- Joins a robot's hollow head to the servo that turns it. The servo stands upside down inside the head.
- Datum: the servo's shaft; x to the rear, heights from the output disc's face.
- Servo: 20 mm wide, its upper face at height 44.5 and its tail face at x 30, with a 0.5 mm bevel on the edge between them. The upper face has M2 holes, 5 mm deep, at x 13.5 and 20, each 7.25 to either side. A 6 mm pivot stands up on the shaft line.
- Head: rear wall 2 mm thick, inner face at x 33, with two 2.4 mm holes 5 to either side at height 35. The crown leaves room up to height 48.
- The head must come off from outside with a screwdriver.
- Load: 1.7 N m about the shaft when someone holds the head, and falls.
- Needed: 400 a year.

An angle does it: one leg on the servo's upper face, the other down behind its tail to meet the head's rear wall. It is laser-cut, folded once and anodised.

The sheet is 2 mm, not thinner, because the two M2 threads for the head are cut in it. The head then comes off with two screws and no loose nuts inside.

The upper leg is 20 mm wide, like the servo, and starts 10.5 mm behind the shaft, clear of the pivot. Four screws hold it. They are 7.95 mm from their common centre, so 1.7 N m puts 1,700 / (4 × 7.95) = 53 N on each.

The rear leg lies between x 31 and 33: flat against the head's wall, 1 mm off the servo's tail. It hangs 15 mm down, enough to hold the threads 11.5 mm below the top.

The fold's inside radius is 1.5 mm, so that it starts at x 29.5, where the servo's upper face ends and its bevel begins. A 2 mm radius would start at x 29 and overlap the servo by 0.06 mm at the bevel, and the upper leg couldn't lie flat. As the radius is less than the sheet's thickness, the fold runs across the grain, where the sheet is least likely to crack.

CAD program (CadQuery, mm):

```python
"""Neck bracket. An angle over the neck servo's back and tail: x from the shaft, outer face, at height 46.5, on z = 0, and z pointing down."""

import cadquery as cq

FRAME = 2  # this part's sheet, whose M2 threads are one diameter long
BEND_R = 1.5  # inside radius: the fold starts at x 29.5, where the servo's bevel does; fold across the grain
FRAME_BEND = FRAME + BEND_R
M2 = 2
M2_CLEAR = 2.4
SERVO_TAIL = 30
SERVO_W = 20
DECK = 19
MOUNT_Y = 7.25
MOUNT_X = (13.5, 20, 27)
MOUNT_EDGE = 10.5
FORK = 25.5  # from the servo's middle to the output disc's face
WALL = 2
HEAD_BACK_Y = SERVO_TAIL + 1 + FRAME + WALL
NECK_TOP, NECK_DROP, NECK_SCREW = FORK + DECK + FRAME, 15, (5, 35)
NECK_MOUNT = [(x, s * MOUNT_Y) for x in MOUNT_X[:2] for s in (1, -1)]


def pair(x, y):
    return [(x, y), (-x, y)]


back = HEAD_BACK_Y - WALL
end, half = back - FRAME_BEND, SERVO_W / 2
bracket = (
    cq.Workplane("XZ")
    .moveTo(MOUNT_EDGE, 0)
    .lineTo(end, 0)
    .tangentArcPoint((back, FRAME_BEND), relative=False)
    .lineTo(back, NECK_DROP)
    .lineTo(back - FRAME, NECK_DROP)
    .lineTo(back - FRAME, FRAME_BEND)
    .tangentArcPoint((end, FRAME), relative=False)
    .lineTo(MOUNT_EDGE, FRAME)
    .close()
    .extrude(half, both=True)
    .edges("(|Z and <X) or (|X and >Z)")
    .fillet(2)
)
bracket = bracket.cut(
    cq.Workplane("XY").pushPoints(NECK_MOUNT).circle(M2_CLEAR / 2).extrude(FRAME)
)
bracket = bracket.cut(
    cq.Workplane("YZ")
    .pushPoints(pair(NECK_SCREW[0], NECK_TOP - NECK_SCREW[1]))
    .circle(M2 / 2)
    .extrude(HEAD_BACK_Y)
)

result = bracket
```
